Shaft of a 1.5 kW servo motor, 6,000 a year. Positions are in mm behind the mounting face; minus is in front.

- Output: plain 19 h6, ending at −40. It takes 490 N sideways at the tip and 14.3 N m.
- Front bearing: bore 20, from 2 to 16; inner ring 28.6 across.
- Rotor sheets: bore 24, from 19.5 to 72.5, pressed on. A tab 3.9 wide reaches in to radius 10.8. A 2 mm ring with a 24.1 bore lies at each end.
- Rear bearing: bore 17, from 81 to 93.
- Brake hub: bore 15, from 93 to 106.8, with a 5 × 5 × 12 key centred at 100, seated 3 deep in line with the tabs. A circlip 15 × 1 sits at 107.
- Rubber seal lip on 15 mm, from 109.8 to 112.8, pushed on from the rear.
- Encoder hub: bore 8, from 122.5, 8.5 deep, held by a central M4 screw.

Bending is worst at the front bearing: 490 N × 49 mm in a 20 mm section gives 31 MPa. Peak torque adds 11 MPa of shear in the 19 mm end. C45 carries this easily, so the neighbours set the diameters. The shaft is turned, and its seats are ground between centres so that they run true to each other. A grinding wheel leaves a radius in a plain inner corner. The rotor's front ring, the brake hub and the encoder hub have sharp-edged bores, and a radius of 0.5 mm would hold them 0.2 to 0.4 mm off their places. So the seats behind 17.5, 92.8 and 122.5 each have a groove beside the shoulder, 1 mm wide and 0.3 mm deep, whose corner radius of 0.15 mm stays below the seat. At 17.5 this leaves the front ring 1 mm to centre on, where a 2 mm groove would leave it nothing, and the shaft keeps 23.4 mm, more than at the front bearing. The corners at 16 and 81 have no groove: they may keep a radius of up to 0.5 mm, which the bearings' own rounded corners clear.

A 28 mm collar from 16 to 17.5 stops the front bearing on one side and the rotor on the other. Behind it every step gets smaller, so everything else slides on from the rear. The rotor seat is 24.04 mm for the press fit, with a 4 mm keyway for the tabs. The neck behind it is 21.3 mm: its radius of 10.65 mm lets the tabs pass, and its end is the rear bearing's shoulder.

At the end of the 15 mm seat a taper, 1 mm deep and 2.5 mm long, opens the seal's lip without cutting it.

The part in OpenSCAD (millimetres):

```openscad
// Shaft.

$fn = 96;
eps = 0.01;

LEAD_IN = 0.5;
CHAMFER = 0.3;
PITCH = 0.7;  // M4
DRILL_POINT = 118;
FRONT_BEARING = [20, 47, 14, 28.6];  // 6204
REAR_BEARING = [17, 40, 12, 24.4];  // 6203
BEARING_FIT = 0.01;
FRONT_BEARING_AT = 2;
REAR_BEARING_AT = 81;
STACK_AT = 19.5;
SHEET = 0.5;
SHEETS = 106;
STACK = SHEET * SHEETS;
CORE_BORE = 24;
CORE_PRESS = 0.04;
// a tab in each sheet runs in the shaft's long keyway
CORE_KEY_W = 4;
CORE_KEY_H = 1.2;
CORE_KEY_PLAY = 0.1;
BALANCE_T = 2;
OUTPUT_D = 19;
OUTPUT_L = 40;
OUTPUT_STEP = 5;
COLLAR_D = 28;
NECK_D = 21.3;
TAIL_SHAFT_D = 15;
STUB_D = 8;
STUB_L = 8;
CENTRE_SCREW = 4;
CENTRE_THREAD = 9;
SEAL_LEAD_IN = [1, 2.5];  // across and along; it opens the dust seal's lip
// grooves that take the grinding wheel's edge; the radius is in the corner at the shoulder
RELIEF_W = 1;
RELIEF_DEPTH = 0.3;
RELIEF_R = 0.15;
CENTRE_HOLE_D = 5;  // 60 degree centres in both ends
SLIP = 0.02;
KEY_W = 5;
KEY_L = 12;
KEY_SEAT = 3;
CLIP_GROOVE_D = 14.3;
CLIP_GROOVE_W = 1.1;
HUB_AT = REAR_BEARING_AT + REAR_BEARING[2];
HUB_L = 13.8;
HUB_PLAY = 0.2;
ENCODER_HUB_AT = 122.5;

SHAFT_END_AT = ENCODER_HUB_AT + STUB_L;
CLIP_AT = HUB_AT + HUB_L + HUB_PLAY;
KEY_AT = (HUB_AT + CLIP_AT) / 2;
CORE_SEAT_END = STACK_AT + STACK + BALANCE_T + 1;
CORE_KEYWAY_FLOOR = CORE_BORE / 2 - CORE_KEY_H - CORE_KEY_PLAY;
CORE_KEYWAY_AT = STACK_AT - BALANCE_T + 0.2;
CORE_KEYWAY_END = CORE_SEAT_END + CORE_KEY_W / 2;

// Diameter and end of each step
SHAFT_STEPS = [
    [OUTPUT_D - 0.01, -OUTPUT_STEP],
    [FRONT_BEARING[0] + BEARING_FIT, FRONT_BEARING_AT + FRONT_BEARING[2]],
    [COLLAR_D, STACK_AT - BALANCE_T],
    [CORE_BORE + CORE_PRESS, CORE_SEAT_END],
    [NECK_D, REAR_BEARING_AT],
    [REAR_BEARING[0] + BEARING_FIT, HUB_AT - 0.2],
    [TAIL_SHAFT_D - SLIP, ENCODER_HUB_AT],
    [STUB_D - SLIP, SHAFT_END_AT]
];
// Shoulders with a groove, for neighbours with sharp-edged bores; the corners at the two bearings may keep a radius of up to 0.5
RELIEVED = [STACK_AT - BALANCE_T, HUB_AT - 0.2, ENCODER_HUB_AT];

centre = CENTRE_HOLE_D / 2 / tan(30);

// Groove in a shaft of radius s, next to the shoulder at z
function relief(s, z) = [
    for (a = [270:-15:180])
        [s - RELIEF_DEPTH + RELIEF_R + RELIEF_R * cos(a), z + RELIEF_R + RELIEF_R * sin(a)],
    [s - RELIEF_DEPTH, z + RELIEF_W],
    [s, z + RELIEF_W]
];

// Outline where radius r ends at z and radius s follows
function shoulder(r, s, z) =
    s < r ?
        let (lead = z == ENCODER_HUB_AT ? SEAL_LEAD_IN : [CHAMFER, CHAMFER])
        concat(
            [[r, z - lead[1]], [r - lead[0], z]],
            s == 0 ? [] : search(z, RELIEVED) != [] ? relief(s, z) : [[s, z]]
        )
    : s - r < 2 * LEAD_IN ?
        [[r, z], [s, z + 2 * LEAD_IN]]
    :
        [[r, z], [s - CHAMFER, z], [s, z + CHAMFER]];

// The shaft's outline [radius, depth] from the output end, with a lead-in on each step and a groove at each relieved shoulder.
function shaft_profile() =
    let (r = SHAFT_STEPS[0][0] / 2, last = len(SHAFT_STEPS) - 1)
    concat(
        [[r - 2 * LEAD_IN, -OUTPUT_L], [r, 2 * LEAD_IN - OUTPUT_L]],
        [for (i = [0:last])
            each shoulder(SHAFT_STEPS[i][0] / 2, i < last ? SHAFT_STEPS[i + 1][0] / 2 : 0, SHAFT_STEPS[i][1])]
    );

// A blind tapped hole from z = 0 downward: thread, two more pitches of core hole, and the drill's point.
module tapped_hole(d, depth) {
    core = (d - PITCH) / 2;
    floor_at = depth + 2 * PITCH;
    rotate_extrude()
        polygon([
            [0, 1], [d / 2, 1], [d / 2, -depth], [core, -depth], [core, -floor_at],
            [0, -floor_at - core / tan(DRILL_POINT / 2)]
        ]);
}

module plain_ring(outside, bore, height) {
    linear_extrude(height)
        difference() {
            circle(d = outside);
            circle(d = bore);
        }
}

// Round-ended keyway along z, cut outward from x = seat
module keyway(seat, start, end, width) {
    translate([seat, 0, 0])
        rotate([90, 0, 90])
            linear_extrude(width)
                hull()
                    for (z = [start + width / 2, end - width / 2])
                        translate([0, z]) circle(d = width);
}

difference() {
    rotate_extrude()
        polygon(concat(
            [[0, centre - OUTPUT_L], [CENTRE_HOLE_D / 2, -OUTPUT_L]],
            shaft_profile(),
            [[CENTRE_HOLE_D / 2, SHAFT_END_AT], [0, SHAFT_END_AT - centre]]
        ));
    translate([0, 0, CLIP_AT]) plain_ring(NECK_D, CLIP_GROOVE_D, CLIP_GROOVE_W);
    keyway(TAIL_SHAFT_D / 2 - KEY_SEAT, KEY_AT - KEY_L / 2, KEY_AT + KEY_L / 2, KEY_W);
    keyway(CORE_KEYWAY_FLOOR, CORE_KEYWAY_AT, CORE_KEYWAY_END, CORE_KEY_W);
    translate([0, 0, SHAFT_END_AT]) tapped_hole(CENTRE_SCREW, CENTRE_THREAD);
}
```
